- Job: lift and carry a round commode bucket, about 65 N when full, and lie out of the way when it stands in the chair.
- Bucket rim: 144 mm outside radius, with a downturned skirt 2 mm thick and 10 mm high.
- Pivots: two opposite keyholes in that skirt, 5.5 mm below the rim top. Each is 4.6 mm round with a 3.3 mm slot opening downward. Behind the skirt there is a gap of about 8 mm before the tub wall, at 134 mm radius.
- Folded: it may rest on the rails under the rim, 10 mm below the rim top. The seat closes 8 mm above the rim.
- It must snap in by hand and not pull out under load.
- Contact with urine and disinfectant. 20,000 a year.

Wire suits the keyholes and folds flat. I choose 304 stainless, which needs no coating that the pivots could wear through. At 4 mm it turns freely in the 4.6 mm hole, yet has to be pushed through the 3.3 mm slot, so it snaps in. Lifting pulls it up, away from the slot.

The wire is bent to a bow of 148 mm radius, so folded it passes round the rim with 3 mm to spare and drops onto the rails, below the seat. At each end a 6 mm bend turns it inward through the skirt. The tips are headed to 6.5 mm, too large for the hole, and stop 1.5 mm short of the tub.

The bow is the weak spot. Each side lifts 32.5 N at the skirt, 143 mm from the middle; those 4.65 N m over 6.3 mm³ would be 740 MPa, more than the wire alone can hold. So the bow closes until both tips bear on the tub, which then takes part of the load. Whether it springs back is to be tested with a full bucket.

CAD program (OpenSCAD, mm):

```openscad
// Bucket handle, lying flat; the origin is on the bucket's axis, level with the pivots, which lie along x.

$fn = 96;

// handle outside the rim, with headed ends
WIRE_D = 4;
BAIL_R = 149;
HOOK_R = 6;
HOOK_X = 135.5;
BUTTON_D = 6.5;
BUTTON_H = 1.5;

eps = 0.01;

// The sides lean inward; each bend starts and ends a tangent length from its corner
TOP_X = BAIL_R - HOOK_R - 1;
LEAN = atan2(BAIL_R, BAIL_R - TOP_X);
HOOK_T = HOOK_R / tan(LEAN / 2);
BAIL_T = (BAIL_R - 1) * tan(LEAN / 2);

hook_x = BAIL_R - HOOK_T;
side_low = [BAIL_R - HOOK_T * cos(LEAN), HOOK_T * sin(LEAN)];
side_high = [TOP_X + BAIL_T * cos(LEAN), BAIL_R - BAIL_T * sin(LEAN)];
top_x = TOP_X - BAIL_T;

// Straight wire between two points, reaching eps into its neighbours
module straight(from, to) {
    run = to - from;
    translate(from)
        rotate([0, 90, atan2(run[1], run[0])])
            translate([0, 0, -eps])
                cylinder(d = WIRE_D, h = norm(run) + 2 * eps);
}

// Bent wire around a centre, counterclockwise from the start angle
module bend(centre, radius, start, sweep) {
    translate(centre)
        rotate(start)
            rotate_extrude(angle = sweep)
                translate([radius, 0])
                    circle(d = WIRE_D, $fn = 96);
}

module button() {
    translate([HOOK_X, 0, 0])
        rotate([0, 90, 0])
            cylinder(d = BUTTON_D, h = BUTTON_H);
}

module side() {
    button();
    straight([HOOK_X + BUTTON_H, 0], [hook_x, 0]);
    bend([hook_x, HOOK_R], HOOK_R, -90, 180 - LEAN);
    straight(side_low, side_high);
    bend([top_x, 1], BAIL_R - 1, 90 - LEAN, LEAN, $fn = 480);
}

union() {
    side();
    mirror([1, 0, 0]) side();
    straight([-top_x, BAIL_R], [top_x, BAIL_R]);
}
```
